Four of these sit end to end on a motor's shaft, and each carries one row of eight magnets. From the shaft's axis: the seat is 34 r6, and two opposite keys, 6 mm wide, reach out to 19.5 mm along all four rows. The magnets have an inside radius of 24.5 mm, span 38° each at 45° spacing and are 22.4 mm long; the rows together measure 90 mm. Each row must stand 3.75° round from the last, symmetrically about the middle, although the keys are straight. Every hub passes 6 Nm at the peak and turns at 6,000 rpm, and it completes the magnetic path behind the magnets. Assembly is by hand, so a wrong angle must be easy to avoid. We need 48,000 a year.

At 48,000 a year, one shape for all four rows is worth some thought. Pressed and sintered steel carries the field and forms keyways, ribs and marks in one stroke, since the section is constant. Only the bore is cut, to 34 H7.

The rows need offsets of ±1.875° and ±5.625°. Two pairs of keyways give the two sizes, the second pair a quarter turn on, which is two poles and so leaves the polarity as it was. Turning a hub over gives the opposite sign. One notch marks the first pair and two the second.

The hub is shrunk on, 0.009 to 0.050 mm tight, so friction carries the torque and the keys only set the angle. Keyway corners of R0.8 ease the stress of that stretch. Eight ribs, 2.8 mm wide and 1 mm high, space the magnets for gluing. Each hub is 22.5 mm long.

The model, in CadQuery:

```python
"""Rotor hub."""

import math
import cadquery as cq

LEAD_IN = 0.5
SHEET = 0.5
LAMINATIONS = 180
STACK = LAMINATIONS * SHEET
HUB_BORE = 34
ROWS = 4
ROW_L = STACK / ROWS
POLES = 8
SKEW = 15 / ROWS  # one cogging period over the rows
ROTOR_HUB_D = 49
MAGNET_ARC = 38
KEY = (6, STACK, 3.5, 2.8)  # DIN 6885 A, two opposite, so that they balance: width and height, length, depth in the shaft and in the hub
KEYWAY_CORNER = 0.8  # in the hubs, which the shrink fit stretches
KEYWAYS = (SKEW / 2, 90 + 3 * SKEW / 2)  # the pair for the inner rows and that for the outer, from a north pole
MARK = (0.9, 22, 12)  # notches that tell the pairs apart: radius, degrees from the keyway, and to the next


def rotor_hub(bore, length):
    """Ribs locate the magnets. The inner rows take the keyways with one notch, the outer rows those with two, and the front two hubs go on turned over."""
    rib_w = 2 * (ROTOR_HUB_D / 2) * math.sin(math.radians(360 / POLES - MAGNET_ARC) / 2) - 0.2
    ribs = (
        cq.Workplane("XY")
        .polarArray(ROTOR_HUB_D / 2, 180 / POLES, 360, POLES)
        .rect(2, rib_w)
        .extrude(length)
        .edges("|Z")
        .fillet(0.4)
    )
    # A bore with a chamfer at each mouth.
    body = (
        cq.Workplane("XY")
        .circle(ROTOR_HUB_D / 2)
        .circle(bore / 2)
        .extrude(length)
        .edges("%CIRCLE")
        .edges(cq.selectors.RadiusNthSelector(0))
        .chamfer(LEAD_IN)
        .union(ribs)
    )
    for pair, angle in enumerate(KEYWAYS):
        keyways = (
            cq.Workplane("XY")
            .polarArray(HUB_BORE / 2, angle, 360, 2)
            .rect(2 * KEY[3], KEY[0] + 0.1)
            .extrude(length)
            .edges("|Z")
            .fillet(KEYWAY_CORNER)
        )
        body = body.cut(keyways)
        for notch in range(pair + 1):
            notches = (
                cq.Workplane("XY")
                .polarArray(HUB_BORE / 2, angle + MARK[1] + notch * MARK[2], 360, 2)
                .circle(MARK[0])
                .extrude(length)
            )
            body = body.cut(notches)
    return body


result = rotor_hub(HUB_BORE, ROW_L)
```
